This part joins hub and rim in the drive wheel of a tracked carrier.

The hub has an 80 mm spigot, a 152 mm flange and four M12 bolts on a 125 mm circle. The rim is a steel hoop, 372 mm inside diameter, 60 wide and 4 thick. A rubber tyre on it has ten lugs, 36 degrees apart. The track's steel cleats press into the pockets midway between lugs. The first bolt lies 23.3 degrees from the middle of a lug. A 2.5 mm dish is clamped to your part's outer face by the same bolts.

One wheel may transmit 2.2 kN m, the whole torque of the drive, when the other track is declutched or its own track jams, and carry 5.4 kN on a single cleat. The rim must not sink under a pocket, or the lugs lose their pitch. Mud and stones; 60 a year.

The load arrives at ten known places, so the plate has ten arms, one under each pocket, 18 degrees from the lugs. A cleat then presses the rim onto an arm and not onto an unsupported span.

S355, 5 mm thick, is laser cut, which needs no extra tool for the openings. Each arm is 22 mm wide at the rim: 5.4 kN on 110 mm² is 49 MPa. Arms widen inward and merge into a solid middle about 81 mm in radius, which surrounds the bolt holes. Shared by ten arms, 2.2 kN m puts 1.18 kN on each tip. At 105 mm from the root that bends an arm about 42 mm wide with 84 MPa.

The centre hole is 80.5 mm and the bolt holes 13.5. A tip radius of 185.9 mm leaves 0.1 mm to the rim for welding. The gaps between the arms save weight.

The model, in CadQuery:

```python
"""Wheel star."""

import math
import cadquery as cq


def sin(angle):
    return math.sin(math.radians(angle))


def cos(angle):
    return math.cos(math.radians(angle))


CLEAR = {3: 3.2, 4: 4.5, 5: 5.5, 6: 6.6, 8: 9, 10: 11, 12: 13.5, 16: 17}
WELD_GAP = 0.2
LUGS = 10
DRIVE_RIM_R = 190
DRIVE_RIM_T = 4
STAR_T, STAR_ROOT, STAR_TIP = 5, 58, 22  # an arm's width, run on to the middle, and at the rim
HUB_D = 80
WHEEL_PCD = 125
CHAIN_PITCH = 19.05
CHAIN_LINKS = 52
SMALL_TEETH = 14
LARGE_TEETH = 28
SMALL_R, LARGE_R = (CHAIN_PITCH / 2 / sin(180 / teeth) for teeth in (SMALL_TEETH, LARGE_TEETH))
CHAIN_CENTRES = 292
CHAIN_LEAN = math.degrees(math.asin((LARGE_R - SMALL_R) / CHAIN_CENTRES))


def pin_angle(k):
    """The direction from the middle of the large sprocket to a pin of its chain."""
    run = CHAIN_CENTRES * cos(CHAIN_LEAN) / CHAIN_PITCH
    return 180 - CHAIN_LEAN + (k - run) * 360 / LARGE_TEETH


AXLE_TURN = (pin_angle(CHAIN_LINKS // 2) % (360 / LARGE_TEETH)) - 720 / LARGE_TEETH

tip = DRIVE_RIM_R - DRIVE_RIM_T - WELD_GAP / 2

# One arm's end and the corner where its side meets the next arm
half = 180 / LUGS
taper = (STAR_ROOT - STAR_TIP) / 2 / tip
corner_x = STAR_ROOT / 2 / (math.tan(math.radians(half)) + taper)
arm = [
    (tip, -STAR_TIP / 2),
    (tip + 1, 0),
    (tip, STAR_TIP / 2),
    (corner_x, STAR_ROOT / 2 - taper * corner_x),
]
points = [
    (x * cos(a) - y * sin(a), x * sin(a) + y * cos(a))
    for a in (half + 360 * k / LUGS for k in range(LUGS))
    for x, y in arm
]

star = (
    cq.Workplane("XY")
    .polyline(points)
    .close()
    .extrude(STAR_T)
    .edges("|Z")
    .filter(lambda e: math.hypot(e.Center().x, e.Center().y) < tip - STAR_TIP)
    .fillet(6)
    .intersect(cq.Workplane("XY").circle(tip).extrude(STAR_T))
)

result = (
    star.faces(">Z")
    .workplane(origin=(0, 0, 0))
    .hole(HUB_D + 0.5)
    .polarArray(WHEEL_PCD / 2, -AXLE_TURN, 360, 4)
    .hole(CLEAR[12])
)
```
